- Corner of a light vacuum gripper frame; holds one suction cup's stem and joins three tubes.
- Datum: cup axis; z from the tool flange toward the load.
- Stem: M12 from z = 100 to 161, then a 26 mm collar with a flat 11 mm from the axis, facing the hub. A washer (24 mm) and lock nut, 17 mm high together, go on its end.
- Spoke: 40 mm square tube, 2 mm wall, from the hub. It lies 28.1° off the frame's long side, slopes 7.7° toward the load, aims at z = 128 and ends 62 mm short of the axis. Cross holes for M5 lie 16 and 40 mm from its end.
- Two 25 mm square tubes along the frame's sides: centres at z = 135, 26.5 mm outside the axis, ends 8 mm from it, screw holes at 46.
- 400 N along the axis and 200 N across at z = 235; outdoors; 20 a year.

Three tubes meet here at a compound angle, and only twenty are needed a year. Sintered PA12 gives the angle for nothing, needs no mould and is light.

The core is a drum 76 mm across, from z = 100 to 165. The stem's collar sinks 4 mm into a recess with a matching flat, which stops it turning. The nut sits in a 28 mm recess, 20 mm deep, so 41 mm of nylon is clamped.

A plug 35.5 mm square and 52 mm long enters the spoke and takes both cross bolts. At the first bolt the load gives 400 × 78 + 200 × 115 = 54 N m, or 54,200 / 7,456 = 7 MPa, which is low for nylon.

The side tubes lie in notches 25.4 mm high, open outward so that they go in last. One long screw passes down through each, with 9 mm of nylon above the tube and 12 mm below.

The part in FreeCAD (millimetres):

```python
"""Short lower corner."""

import math
import FreeCAD as App
import Part
from FreeCAD import Vector

CUP_SPAN = 1600
CUP_WIDTH = 640
HUB_OFFSET = 200
CUPS = [(HUB_OFFSET + sx * CUP_SPAN / 2, sy * CUP_WIDTH / 2) for sx in (1, -1) for sy in (1, -1)]
CHEEK_R = (100, 165)
SPOKE = 40
TIE = 25
TUBE_WALL = 2
SPOKE_Z = (50, 128)
SPOKE_SHORT = 62
PLUG_BOLTS = (16, 40)
BLOCK_D, BLOCK_Z, TIE_OUT, TIE_Z, TIE_SHORT, TIE_SCREW = 76, (100, 165), 26.5, 135, 8, 46
NUT_SEAT = BLOCK_Z[0] + 20  # floor of the recess for a stem's lock nut
CLEAR = {3: 3.4, 4: 4.5, 5: 5.5, 6: 6.6, 8: 9, 10: 11, 12: 13.5, 16: 17.5, 20: 22}
Y, Z = Vector(0, 1, 0), Vector(0, 0, 1)


def block(xs, ys, zs):
    size = [abs(b - a) for a, b in (xs, ys, zs)]
    return Part.makeBox(*size, Vector(min(xs), min(ys), min(zs)))


def rods(d, zs, points=((0, 0),)):
    return [Part.makeCylinder(d / 2, abs(zs[1] - zs[0]), Vector(x, y, min(zs))) for x, y in points]


def half(width):
    return -width / 2, width / 2


PILOT = 3.8


def spoke_frame(cup):
    """x runs along the spoke's axis from a point 100 mm out from the hub's axis; also the distance to the cup's axis."""
    run, rise = math.hypot(*cup) - CHEEK_R[0], SPOKE_Z[1] - SPOKE_Z[0]
    turn = App.Placement(Vector(), App.Rotation(Z, math.degrees(math.atan2(cup[1], cup[0]))))
    tilt = App.Placement(Vector(CHEEK_R[0], 0, SPOKE_Z[0]), App.Rotation(Y, -math.degrees(math.atan2(rise, run))))
    return turn * tilt, math.hypot(run, rise)


def tie_screws(cup):
    """On the long and the short tie, from the cup's axis."""
    sx, sy = (math.copysign(1, v) for v in cup)
    return [(-sx * TIE_SCREW, sy * TIE_OUT), (sx * TIE_OUT, -sy * TIE_SCREW)]


EARS = (TIE_Z - 25, TIE_Z + 22)
STEM_D = 26
STEM_FLAT = 11
STEM_SUNK = BLOCK_Z[1] - 4


def stem_recess(angle):
    """Takes the stem's collar, and turns its flat toward the hub."""
    zs = (STEM_SUNK, BLOCK_Z[1])
    collar = rods(STEM_D + 0.4, zs)[0]
    recess = collar.common(block((-STEM_D, STEM_FLAT + 0.2), (-STEM_D, STEM_D), zs))
    return recess.rotated(Vector(), Z, angle)


cup = CUPS[3]

sx, sy = (math.copysign(1, v) for v in cup)
frame, reach = spoke_frame(cup)
frame = (App.Placement(Vector(-cup[0], -cup[1], 0), App.Rotation())
         * frame
         * App.Placement(Vector(reach - SPOKE_SHORT, 0, 0), App.Rotation()))
inner, outer, plug = TIE_OUT - TIE / 2 - 0.2, TIE_OUT + TIE / 2, SPOKE - 2 * TUBE_WALL - 0.5

corner = Part.makeCylinder(BLOCK_D / 2, BLOCK_Z[1] - BLOCK_Z[0], Vector(0, 0, BLOCK_Z[0]))
corner = corner.makeFillet(4, [e for e in corner.Edges if e.BoundBox.ZMax < BLOCK_Z[0] + 0.1])
corner = corner.makeFillet(2, [e for e in corner.Edges if e.BoundBox.ZMin > BLOCK_Z[1] - 0.1])
corner = corner.multiFuse([
    block((0, -sx * 60), (sy * (inner - 4), sy * outer), EARS),
    block((sx * (inner - 4), sx * outer), (0, -sy * 60), EARS),
    block((0, 45), half(SPOKE), half(SPOKE)).transformed(frame.toMatrix()),
    block((-52, 0), half(plug), half(plug)).transformed(frame.toMatrix()),
]).removeSplitter()

notch = TIE_Z - TIE / 2 - 0.2, TIE_Z + TIE / 2 + 0.2
cuts = [
    block((-sx * (TIE_SHORT - 0.5), -sx * 61), (sy * inner, sy * 50), notch),
    block((sx * inner, sx * 50), (-sy * (TIE_SHORT - 0.5), -sy * 61), notch),
]
for x in PLUG_BOLTS:
    bolt = Part.makeCylinder(CLEAR[5] / 2, SPOKE, Vector(-x, -SPOKE / 2, 0), Y)
    cuts.append(bolt.transformed(frame.toMatrix()))
cuts += rods(PILOT, (EARS[0], TIE_Z), tie_screws(cup))
cuts += rods(CLEAR[5], (TIE_Z, EARS[1]), tie_screws(cup))
cuts += rods(12.5, BLOCK_Z)
cuts += rods(28, (BLOCK_Z[0], NUT_SEAT))
cuts.append(stem_recess(math.degrees(math.atan2(-cup[1], -cup[0]))))
for tool in cuts:
    corner = corner.cut(tool)

result = corner.removeSplitter()
Part.show(result)
```
